A drone's rotor pulls its shaft upward out of the motor. This piece, at the shaft's lower end, passes that pull into the lower bearing.

- Bearing: 6003, inner ring 17 mm bore and 22.8 mm over its shoulder. The outer ring stands still and must not be touched.
- Shaft: its end lies 0.3 mm inside the ring's lower face and has an M6 thread in its centre.
- Pull: 540 N at full thrust, at up to 2400 rpm.
- Room: a 36 mm bore round it, and 13.5 mm below the ring for this piece and a screw head of 6 mm.
- Damp air and spray reach it.
- Needed: 1200 a year.

A plain thick washer does this, turned from 303 bar so that it needs no coating. It is 22 mm across: wide enough to bear on the inner ring from 17 mm outward, and 0.8 mm smaller than the ring's shoulder, so it cannot rub on the outer ring.

The hole is 6.6 mm, clearance for M6. Because the shaft stops 0.3 mm short of the ring's face, the screw clamps the ring and not the shaft's end.

At 3 mm thick, it and the screw's head take 9 of the 13.5 mm below the ring. The lift bends it across a diameter to roughly 35 MPa: 270 N × 0.64 × 4.75 mm over a section of 23 mm³. The screw's tightening adds far more: an M6's usual 10 N m clamps with about 8.3 kN, which would bend it to some 550 MPa, and 303 yields at about 240. So the screw is tightened to 2 N m only, and set with thread lock. That clamps with about 1.7 kN, three times the lift, and the two together bend the washer to about 145 MPa.

Both faces are alike, with 0.3 mm chamfers, and it cannot be fitted the wrong way round.

CAD program (build123d, mm):

```python
"""Shaft retainer."""

from build123d import *

CLEAR = {3: 3.4, 4: 4.5, 5: 5.5, 6: 6.6, 8: 9}  # ISO 273 medium
RETAINER_T = 3


def outline(points, mode=Mode.ADD):
    clockwise = sum(a[0] * b[1] - a[1] * b[0] for a, b in zip(points[-1:] + points, points)) < 0
    return Polygon(*(points[::-1] if clockwise else points), align=None, mode=mode)


RETAINER = (22, CLEAR[6], RETAINER_T)


def bush_profile(outer, bore, height):
    return [(bore / 2, 0), (outer / 2 - 0.3, 0), (outer / 2, 0.3), (outer / 2, height - 0.3), (outer / 2 - 0.3, height), (bore / 2, height)]


profile = bush_profile(*RETAINER)

with BuildPart() as part:
    with BuildSketch(Plane.XZ):
        outline(profile)
    revolve(axis=Axis.Z)

result = part.part
```
